The displacer rod of a helium refrigerator passes from crankcase to cylinder here. This part holds its bushings and seal. Heights count from the joint between housing and cylinder.

- Housing above: 30 mm bore with lead-in; M5 threads on 60 mm; 8 mm gas hole 35.5 mm off the axis, which must continue into the cylinder.
- Yoke's boss: comes down to +23 mm.
- Cylinder below: 82 mm bore.
- Displacer: top rises to −21.5 mm. Its hub, 31 mm across with its clip, rises to −9.5 mm. Little gas space should remain above either.
- Rod: 12 mm, 25 mm stroke.
- Two bushings, 22 mm outside and 10 mm long; 113 N sideways.
- Rod seal: PTFE ring 14 mm outside and 3.3 mm long, under a 13.5 × 2.5 mm O-ring.
- Cylinder gas at 7 to 22 bar, crankcase at 7.
- Bushings and seal are renewed at service.
- 300 a year.

I turn this guide from 6061 bar, then drill it. A 29.96 mm plug centres it in the housing, and an O-ring in the plug's groove parts cylinder gas from crankcase. The plug is 22 mm high, 1 mm short of the yoke's boss.

Below the joint a disc 20 mm thick fills the top of the cylinder. The displacer stops 1.5 mm short of it. A recess 35 mm wide and 12 mm deep takes the hub with the same 1.5 mm, so little gas is left idle.

Each bushing slips into a 22 mm bore from its own end and is kept by a circlip, so both come out without a press. The rod seal's room is a plain step, 18 mm across and 3.5 mm long, which the lower bushing closes. The seal then goes in without being folded into a groove.

The four screws sit at 45, 135, 225 and 300°. This uneven spacing lets the guide fit only with its gas hole in line. Their heads are sunk, clear of the displacer.

CAD program (CadQuery, mm):

```python
"""Rod guide."""

from math import cos, radians, sin
import cadquery as cq

CLEAR = {3: 3.4, 4: 4.5, 5: 5.5, 6: 6.6, 10: 11}
EDGE = 0.5
GLAND_W = 2.7
GLAND_RADIAL = 1.6
BORE_1 = 82
GAS_X, GAS_D = 35.5, 8  # passage from the valve to the warm space
ROD_D = 12
GUIDE_T, SPIGOT_H, PLUG_D, PLUG_L, GUIDE_PCD, GUIDE_SINK_D, GUIDE_SINK = 20, 10, 30, 22, 60, 10, 8
BUSH_D = 22
BUSH_L = 10
ROD_GLAND_D = 18
ROD_GLAND = 3.5
CIRCLIP_D = 23
CIRCLIP_GROOVE = 1.1
CIRCLIP_LIP = 1.5
HUB_H = 12
HUB_RECESS = 35
GUIDE_ROOF = HUB_H - GUIDE_T
LOWER_BUSH, UPPER_BUSH = GUIDE_ROOF + CIRCLIP_LIP + CIRCLIP_GROOVE, PLUG_L - CIRCLIP_LIP - CIRCLIP_GROOVE - BUSH_L
ROD_GLAND_Z = LOWER_BUSH + BUSH_L
GUIDE = [(HUB_RECESS, -GUIDE_T), (BORE_1 - 0.6, -GUIDE_T, EDGE), (BORE_1 - 0.6, -SPIGOT_H - 1), (BORE_1 - 0.1, -SPIGOT_H), (BORE_1 - 0.1, 0),
         (PLUG_D - 0.04, 0), (PLUG_D - 0.04, PLUG_L, 1), (BUSH_D, PLUG_L, 0.3), (BUSH_D, UPPER_BUSH), (ROD_D + 0.5, UPPER_BUSH),
         (ROD_D + 0.5, ROD_GLAND_Z + ROD_GLAND), (ROD_GLAND_D, ROD_GLAND_Z + ROD_GLAND), (ROD_GLAND_D, ROD_GLAND_Z, EDGE), (BUSH_D, ROD_GLAND_Z),
         (BUSH_D, GUIDE_ROOF, 0.3), (HUB_RECESS, GUIDE_ROOF)]
GUIDE_GROOVES = [(CIRCLIP_D, z, z + CIRCLIP_GROOVE) for z in (LOWER_BUSH - CIRCLIP_GROOVE, UPPER_BUSH + BUSH_L)]
GUIDE_GLAND = (PLUG_D - 2 * GLAND_RADIAL, 11, 11 + GLAND_W)


def polar(r, angle, centre=(0, 0)):
    return centre[0] + r * cos(radians(angle)), centre[1] + r * sin(radians(angle))


GUIDE_SCREWS = [polar(GUIDE_PCD / 2, angle) for angle in (45, 135, 225, 300)]  # uneven, so the guide fits only with its gas hole in line


def chamfered(outline):
    """The corners of a half section as (radius, z), with its chamfers cut."""
    points, corners = [cq.Vector(p[0] / 2, p[1]) for p in outline], []
    for k, p in enumerate(points):
        sides = (points[k - 1], points[(k + 1) % len(points)])
        corners += [p + (q - p).normalized() * outline[k][2] for q in sides] if len(outline[k]) > 2 else [p]
    return [(p.x, p.y) for p in corners]


def turned(outline):
    return cq.Workplane("XZ").polyline(chamfered(outline)).close().revolve(360, (0, 0, 0), (0, 1, 0))


def grooved(body, *grooves, open_to=200):
    for d, low, high in grooves:
        body = body.cut(turned([(d, low), (open_to, low), (open_to, high), (d, high)]))
    return body


guide = turned(GUIDE)
guide = grooved(guide, GUIDE_GLAND)
guide = grooved(guide, *GUIDE_GROOVES, open_to=0)
guide = (
    guide.copyWorkplane(cq.Workplane("XY", origin=(0, 0, -GUIDE_T)))
    .pushPoints(GUIDE_SCREWS)
    .circle(GUIDE_SINK_D / 2)
    .cutBlind(GUIDE_SINK)
    .pushPoints(GUIDE_SCREWS)
    .circle(CLEAR[5] / 2)
    .cutThruAll()
    .pushPoints([(GAS_X, 0)])
    .circle(GAS_D / 2)
    .cutThruAll()
)

result = guide
```
